Players look straight at the crane carriage in a prize machine, and two of these parts, one from the front and one from the rear, hide its works and keep plush out. Datum: the seam plane between them (y = 0), the carriage's middle, and the rods' height (z = 0). The plates inside end at x = ±66 and z = -103, a shaft ends 66.5 from the seam, and the rods' undersides are at z = -6. A keeper 18 mm wide reaches from the rear plate to under the rear rod, across the rear part's face, with its underside at z = -9. M4 threads face sideways 12 mm from the seam at z = -96. A hoist guide with a 14 mm clip hangs through the bottom 47 from the seam, and a 7 mm cable leaves 16 from it, at x = 48 or -48. The claw parks at z = -120. Rubber buffers strike the sides at z = -17, within 10 mm of a plate's edge, with about 50 N. 800 a year.

One shape has to serve front and rear, so it is made about the seam and simply turned round. I fold it from 1.2 mm stainless 304 and polish it: buffers would chip a coating, and this surface has none to lose.

It is an open box with a face, two sides and a bottom, 134.4 wide, 68 deep and 100 high. The sides lie against the plates' edges, so the sheet is held close to where a buffer strikes. Inside there is 67 mm of depth for the shaft that needs 66.5. The top edge at z = -10 passes 4 mm under the rods and 1 mm under the keeper, and the bottom stays 10 mm above the parked claw. Corners are left open, so no welds have to be polished.

The bottom has a 20 mm slot for the hoist guide and two 16 mm grommet holes with 8 mm slots, all open to the seam. With two screws out and the grommet pushed from its hole, the cover slides off and nothing has to be unplugged.

CAD program (build123d, mm):

```python
"""Carriage cover."""

import math
from functools import cache
from build123d import *

SHEET = 1.2
CLEAR = {3: 3.4, 4: 4.5, 5: 5.5, 6: 6.6, 8: 9}  # ISO 273 clearance holes
CORNER = 2 * SHEET + 0.6  # two flanges end so far short of their corner
HARNESS_HOLE = 16
SPACER = 10
CAR_HALF = 66
SPACERS = [(-CAR_HALF + SPACER / 2, -96), (CAR_HALF - SPACER / 2, -96), (0, 27)]
COVER_HALF, COVER_D, COVER_TOP, COVER_BOTTOM, COVER_SEAM, COVER_SCREW = CAR_HALF + SHEET, 68, -10, -110, 47, 12
LEAD_X = 48
LEAD_Y = 16
X, Y, Z = Vector(1, 0, 0), Vector(0, 1, 0), Vector(0, 0, 1)


def outline(corners):
    """A face through corners (u, v), or (u, v, radius) where they are round."""
    runs = []
    for before, corner, after in zip([corners[-1], *corners], corners, [*corners[1:], corners[0]]):
        at = Vector(*corner[:2])
        if len(corner) < 3 or not corner[2]:
            runs.append((at,))
            continue
        back, on = (Vector(*before[:2]) - at).normalized(), (Vector(*after[:2]) - at).normalized()
        half, radius = math.acos(back.dot(on)) / 2, corner[2]
        reach, rise = radius / math.tan(half), radius / math.sin(half) - radius
        runs.append((at + back * reach, at + (back + on).normalized() * rise, at + on * reach))
    edges = []
    for run, following in zip(runs, [*runs[1:], runs[0]]):
        if len(run) == 3:
            edges.append(Edge.make_three_point_arc(*run))
        if (following[0] - run[-1]).length > 1e-6:
            edges.append(Edge.make_line(run[-1], following[0]))
    return Face(Wire(edges))


def folded(points, t=SHEET, radius=None):
    """The section of a sheet that lies to the left of the way through points; a third number is that bend's inside radius."""
    ways = [(Vector(*b[:2]) - Vector(*a[:2])).normalized() for a, b in zip(points, points[1:])]
    near, far = [], []
    for point, arriving, leaving in zip(points, [ways[0], *ways], [*ways, ways[-1]]):
        shift = Z.cross(arriving + leaving) * (t / (1 + arriving.dot(leaving)))
        turn, inside = arriving.cross(leaving).Z, point[2] if len(point) > 2 else radius or t
        radii = (0, 0) if abs(turn) < 1e-9 else (inside + t, inside) if turn > 0 else (inside, inside + t)
        near.append((point[0], point[1], radii[0]))
        far.append((point[0] + shift.X, point[1] + shift.Y, radii[1]))
    return outline(near + far[::-1])


def rect(u0, u1, v0, v1, r=0):
    return outline([(u0, v0, r), (u1, v0, r), (u1, v1, r), (u0, v1, r)])


def rects(size, spots=((0, 0),), r=0):
    return [rect(u - size[0] / 2, u + size[0] / 2, v - size[1] / 2, v + size[1] / 2, r) for u, v in spots]


def discs(d, spots=((0, 0),)):
    return [Face(Wire.make_circle(d / 2, Plane((u, v, 0)))) for u, v in spots]


def both(spots):
    """The spots and their mirror images."""
    return [(s * u, v) for s in (-1, 1) for u, v in spots]


def pad(faces, axis, start, end, mode=Mode.ADD, turn=0):
    """Extrudes faces from start to end along "x" (drawn in y, z), "y" (in x, z) or "z" (in x, y), turned about z."""
    plane, way = {"x": (Plane.YZ.offset(start), X), "y": (Plane.XZ.offset(-start), Y), "z": (Plane.XY.offset(start), Z)}[axis]
    faces = faces if isinstance(faces, list) else [faces]
    extrude([Rot(0, 0, turn) * (plane.location * face) for face in faces], amount=end - start, dir=way.rotate(Axis.Z, turn), mode=mode)


def cut(faces, axis, start, end, turn=0):
    pad(faces, axis, start, end, Mode.SUBTRACT, turn)


def holes(d, spots, axis, start, end, turn=0):
    cut(discs(d, spots), axis, start, end, turn)


@cache
def make_carriage_cover():
    """About the seam between the two covers; its face looks to -y."""
    with BuildPart() as part:
        face, seam = -COVER_D - 0.2, -0.2
        pad(folded([(-COVER_HALF, seam), (-COVER_HALF, face), (COVER_HALF, face), (COVER_HALF, seam)]), "z", COVER_BOTTOM + CORNER, COVER_TOP)
        pad(folded([(face, COVER_TOP), (face, COVER_BOTTOM), (seam, COVER_BOTTOM)]), "x", -COVER_HALF + CORNER, COVER_HALF - CORNER)
        cut(outline([(-10, -COVER_SEAM - 10, 9), (10, -COVER_SEAM - 10, 9), (10, 0), (-10, 0)]), "z", COVER_BOTTOM, COVER_BOTTOM + SHEET)
        holes(HARNESS_HOLE, both([(LEAD_X, -LEAD_Y)]), "z", COVER_BOTTOM, COVER_BOTTOM + SHEET)
        cut(rects((8, 2 * LEAD_Y), both([(LEAD_X, 0)])), "z", COVER_BOTTOM, COVER_BOTTOM + SHEET)  # the cover comes off its lead
        holes(CLEAR[4], [(-COVER_SCREW, SPACERS[0][1])], "x", -COVER_HALF, COVER_HALF)
    return part.part


result = make_carriage_cover()
```
